Where the piston rod leaves a small air cylinder in a prosthetic knee, something has to guide it and keep its seal in place. That is this part's job.

It sits in the cylinder's aluminium cap. Measured outward from the cap's inner roof, there is a bore of 11 mm, 3.8 mm deep and open toward the piston. Behind it lies a recess of 9.6 mm diameter and 1.9 mm depth with the rod's O-ring, 7 × 1.5 mm, which would fall out if nothing closed it.

The rod is blackened stainless steel, 6.94 mm in diameter. It strokes 35 mm with each full bend. Both ends of the cylinder are hinged, so the side load stays below about 60 N. The piston stops 2.4 mm short of the roof. The chamber is dry apart from a trace of seal grease. We build 1,000 cylinders a year.

Side load is small: 60 N over 7 × 3.2 mm is 2.7 MPa. A short plain bush is enough, and phosphor bronze runs well on steel with little grease.

It is turned to 11.04 mm outside for a press fit of 0.04 mm in the cap, and needs no other fixing. The bore is reamed to 7 mm. Pressing closes it slightly, and the 0.06 mm allowed over the rod leaves it free.

The length of 3.8 mm fills the bore exactly. The outer end then forms the missing wall of the seal's recess, so the O-ring is trapped without a separate washer, and the inner end lies flush with the roof, clear of the piston.

All edges have 0.3 mm chamfers. They start the press fit squarely and keep sharp corners off the rod and its seal. With both ends alike, it can't be fitted the wrong way round.

CAD program (FreeCAD, mm):

```python
"""Rod guide."""

import FreeCAD as App
import Part
from FreeCAD import Vector

GUIDE_PRESS = 0.04
LEAD = 0.3  # lead-in chamfer
GUIDE_D = 11
GUIDE_LENGTH = 3.8
ROD_D = 7

outside = GUIDE_D + GUIDE_PRESS
inside = ROD_D
length = GUIDE_LENGTH

bush = Part.makeCylinder(outside / 2, length)
bush = bush.cut(Part.makeCylinder(inside / 2, length))
rims = [e for e in bush.Edges if isinstance(e.Curve, Part.Circle)]
bush = bush.makeChamfer(LEAD, rims)

result = bush
Part.show(result)
```
